At the shoulder of a welding robot, the heads of 24 screws lie open in the 79 mm gap between the column's flat face and a reducer's flange. We need a cover that keeps spatter and fingers out. It rides on the flange, which is 476 mm in diameter and 47 mm wide at that size, and turns through 146 degrees past the column without touching it. The column's face is a round flat on the same axis, 486 mm across and sunk 4 mm into the casting. Measured from the column's face, the flange begins at 79 mm and has three M6 threads in its rim at 87 mm, 120 degrees apart. The cover carries only its own weight and is slid on along the axis before the joint is closed. Fume, dust and splashes surround it. We build 400 robots a year, with one cover each.

The job is to bridge a gap on a round flange with almost no load, so a rolled strip is enough. I laser-cut it flat from 2 mm DC01, holes included, roll it and powder coat it.

The strip is 92 mm wide. It starts 3 mm off the column, which keeps it clear as the joint turns, and ends 95 mm out, so it laps the flange by 16 mm. The holes fall in the middle of that lap.

Its inside diameter is 476.2 mm, 0.2 over the flange. Its outside diameter is 480.2 mm, which leaves 2.9 mm all round where its edge dips 1 mm into the column's recess. The ring is left open by 0.4 degrees, a slit of about 1.7 mm, so it needs no weld and can spring slightly as it goes on. The slit lies midway between two screws, 60 degrees from each. The holes are 7.5 mm for M6, which takes up the scatter of rolling.

The part in build123d (millimetres):

```python
"""Shoulder band. z runs along the joint's axis from the band's edge at the column, 3 mm off the column's face."""

import math
from collections import namedtuple
from build123d import *

PX = (1, 0, 0)
PY = (0, 1, 0)
PZ = (0, 0, 1)
Cycloid = namedtuple("Cycloid", "module carrier pilot body flange flange_at length pins pin_d throw crank plate inner inner_at outer outer_n screw sunk")
MAIN_GEAR = Cycloid(1.5, 336, 6, 370, 476, 85, 135, 300, 10, 2, 36, 42, 300, [p + a for p in (60, 180, 300) for a in (-24, -12, 0, 12, 24)], 424, 24, 16, 17)


def at(point=(0, 0, 0), way=PZ, spin=0):
    """A frame at a point with its z along a way; its x lies along X, or along Y if the way does."""
    z = Vector(way).normalized()
    x = Vector(PY if abs(z.X) > 0.99 else PX)
    return Location(Plane(Vector(point), x - z * x.dot(z), z)) * Rot(0, 0, spin)


def polar(r, angle):
    return r * math.cos(math.radians(angle)), r * math.sin(math.radians(angle))


HERE = Location()


def disc(d, x=0, y=0):
    return Face(Wire.make_circle(d / 2, Plane((x, y, 0))))


def pad(faces, z0, z1, frame=HERE, mode=Mode.ADD):
    """Extrudes one sketch face or several between two heights of a frame."""
    extrude([frame * Pos(0, 0, z0) * f for f in (faces if isinstance(faces, list) else [faces])], z1 - z0, dir=Plane(frame).z_dir, mode=mode)


Band = namedtuple("Band", "r t h arc holes hole hole_z")
BAND = Band(MAIN_GEAR.flange / 2 + 0.1, 2, 92, 359.6, (60, 180, 300), disc(7.5), 84)  # hides the shoulder reducer's screws
band = BAND

with BuildPart() as part:
    with BuildSketch(Plane.XZ), Locations((band.r, 0)):
        Rectangle(band.t, band.h, align=Align.MIN)
    revolve(axis=Axis.Z, revolution_arc=band.arc)
    for a in band.holes:
        pad(band.hole, -5, 5, at((*polar(band.r, a), band.hole_z), (*polar(1, a), 0)), Mode.SUBTRACT)

result = part.part
```
